When our locking pliers are released, the moving jaw has to swing open by itself and draw the hand lever with it. Design the spring. It pulls between a tab on the fixed handle, 3 mm wide and 1.8 mm thick, and a 6.5 mm eye in the jaw, which is 6 mm thick there.

Tab to eye measures 62 mm with the jaw fully open and 78 mm with it shut. It should pull with at least 5 N when open, and no more than 30 N when shut, since the hand works against it. The handle's channel narrows to 6.4 mm inside toward the jaw, and the coils must stay clear of the jaw itself. Damp. 200,000 a year.

With 16 mm of movement and a range of 5 to 30 N, the spring must be soft: at most 25 / 16 = 1.56 N/mm. I use 0.8 mm spring-steel wire, coiled to a mean diameter of 5.5 mm with 20.5 turns. That gives 80,000 × 0.8⁴ / (8 × 5.5³ × 20.5) = 1.2 N/mm, or about 1.15 with the give of the hooks.

Its free length is about 57 mm from hook to hook, so it is stretched in every position and pulls with about 6 N open and 24 N shut. Over the coils it measures 6.3 mm, just inside the 6.4 mm channel.

A short round hook goes over the tab. At the other end a 16 mm leg reaches out to the jaw, so that no coil runs beside it. The long hook crosses the jaw with a straight run of 6.2 mm, and its end is bent shut in the eye at assembly. The coil is wound and bent on a wire machine, then nickel plated and baked.

The part in FreeCAD (millimetres):

```python
"""Spring, drawn as fitted: stretched between tab and eye 64 mm apart, with its long hook bent shut. It is wound to a pitch of 1.45 mm, which makes it 7 mm shorter."""

import FreeCAD as App
import Part
from FreeCAD import Vector
from math import atan, cos, pi, radians, sin

WEB = 6  # the moving jaw's thickness at the eye
PLAY = 0.2
WIRE, COIL_R, COILS, FITTED_PITCH = 0.8, 2.75, 20.5, 1.8
KINK_R, LEG_L, LEG_LEAN = 1.5, 16, 6.5
HOOK_R, HOOK_END, HOOK_END_L = 2.5, 120, 3  # the long hook is square on the leg's side, so that the jaw bears on it next to the leg, and round on the other


def line(start, end):
    return Part.LineSegment(start, end).toShape()


def tangent_arc(start, tangent, end):
    """An arc that leaves start along the unit vector tangent."""
    chord = end - start
    toward = tangent + chord * (1 / chord.Length)
    middle = start + toward * (chord.Length / toward.Length ** 2)
    return Part.Arc(start, middle, end).toShape()


def polar(length, angle):
    """A vector in the XZ plane, its angle in degrees from x towards z."""
    return Vector(length * cos(radians(angle)), 0, length * sin(radians(angle)))


def spring_path(pitch):
    """The wire's middle line along z: a short hook, the coil, a leg, and a long hook with its end curled in."""
    lead = atan(pitch / (2 * pi * COIL_R))
    aside, along = KINK_R * (1 - sin(lead)), KINK_R * cos(lead)
    rear_end = Vector(COIL_R, 0, COIL_R)
    rear = [
        Part.Arc(Vector(-COIL_R, 0, 0), Vector(0, 0, -COIL_R), Vector(COIL_R, 0, 0)).toShape(),
        line(Vector(COIL_R, 0, 0), rear_end),
    ]
    coil = Part.makeHelix(pitch, COILS * pitch, COIL_R)
    coil.translate(Vector(0, aside, COIL_R + along))
    coil_start = Vector(COIL_R, aside, COIL_R + along)
    coil_end = Vector(-COIL_R, aside, COIL_R + along + COILS * pitch)
    out = coil_end + Vector(0, -aside, along)
    point = out + Vector(0, 0, 1)
    front = [line(out, point)]
    heading = 90
    for radius, angle, length in ((KINK_R, LEG_LEAN, LEG_L), (KINK_R, -90 - LEG_LEAN, WEB + PLAY), (HOOK_R, -HOOK_END, HOOK_END_L)):
        chord = 2 * radius * sin(radians(abs(angle) / 2))
        bend_end = point + polar(chord, heading + angle / 2)
        front.append(tangent_arc(point, polar(1, heading), bend_end))
        heading += angle
        point = bend_end + polar(length, heading)
        front.append(line(bend_end, point))
    kinks = [
        tangent_arc(rear_end, Vector(0, 0, 1), coil_start),
        tangent_arc(coil_end, Vector(0, -cos(lead), sin(lead)), out),
    ]
    return Part.Wire([*rear, kinks[0], coil.Edges[0], kinks[1], *front])


path = spring_path(FITTED_PITCH)

profile = Part.Wire(Part.makeCircle(WIRE / 2, Vector(-COIL_R, 0, 0), Vector(0, 0, -1)))
spring = path.makePipeShell([profile], True, False)

result = spring
Part.show(result)
```
